- Keeps two battery packs seated in a robot's side bay through falls. It is opened at every battery change, with gloves on.
- Seat plane z=0, x from mid-bay. M4 threads in the seat at x=−98.5, 0 and 98.5, all on one line.
- Packs: 0.66 kg each, 86 mm wide, centred at x=±48.5; their ends lie 5.5 mm below the seat. A foam pad of 70 x 18 x 8 mm goes on each.
- The closed side panel is at z=6. Screw heads are 7.6 mm across and 2.2 mm high.
- The door leaves 132 mm to either side of mid-bay.
- Shock: 50 g outward, 324 N from each pack.
- Six a year.

Lost screws are the main risk at a battery change, so they stay in their threads. The bar has three keyholes: a 4.5 mm slot that leads after 7 mm into an 8.5 mm hole, which passes the heads. Slacken the screws, slide the bar and lift it off.

It is a flat bar, 224 x 20 x 3 mm, laser-cut from 6061-T6 and tumbled so that its edges are safe to handle. With the heads it stands 5.2 mm high, under the panel.

The weakest place is the middle screw. Two packs at 324 N bend the bar there with about 5 Nm. The slot leaves 15.5 x 3 mm, which gives 215 MPa against a yield near 275. A width of 20 mm also backs the 18 mm foam pads fully.

The part in FreeCAD (millimetres):

```python
"""Battery clamp. Holds a bay's two packs, to 50 g. With its screws slackened it slides off by its keyholes."""

import math

import FreeCAD as App
import Part
from FreeCAD import Vector

CLEARANCE = {3: 3.4, 4: 4.5, 5: 5.5, 6: 6.6}
CLAMP_BAR = (224, 20, 3)
CLAMP_X = 98.5
KEYHOLE_D = 8.5
KEYHOLE_L = 7


def keyhole(x):
    slot_r = CLEARANCE[4] / 2
    hole_r = KEYHOLE_D / 2
    hole_x = x + KEYHOLE_L
    neck_x = hole_x - math.sqrt(hole_r**2 - slot_r**2)
    a = Vector(x, -slot_r, 0)
    b = Vector(neck_x, -slot_r, 0)
    c = Vector(neck_x, slot_r, 0)
    d = Vector(x, slot_r, 0)
    wire = Part.Wire([
        Part.LineSegment(a, b).toShape(),
        Part.Arc(b, Vector(hole_x + hole_r, 0, 0), c).toShape(),
        Part.LineSegment(c, d).toShape(),
        Part.Arc(d, Vector(x - slot_r, 0, 0), a).toShape(),
    ])
    return Part.Face(wire).extrude(Vector(0, 0, CLAMP_BAR[2]))


bar = Part.makeBox(*CLAMP_BAR, Vector(-CLAMP_BAR[0] / 2, -CLAMP_BAR[1] / 2, 0))
bar = bar.makeFillet(4, [e for e in bar.Edges if e.BoundBox.ZLength > CLAMP_BAR[2] / 2])
for x in (-CLAMP_X, 0, CLAMP_X):
    bar = bar.cut(keyhole(x))

result = bar
Part.show(result)
```
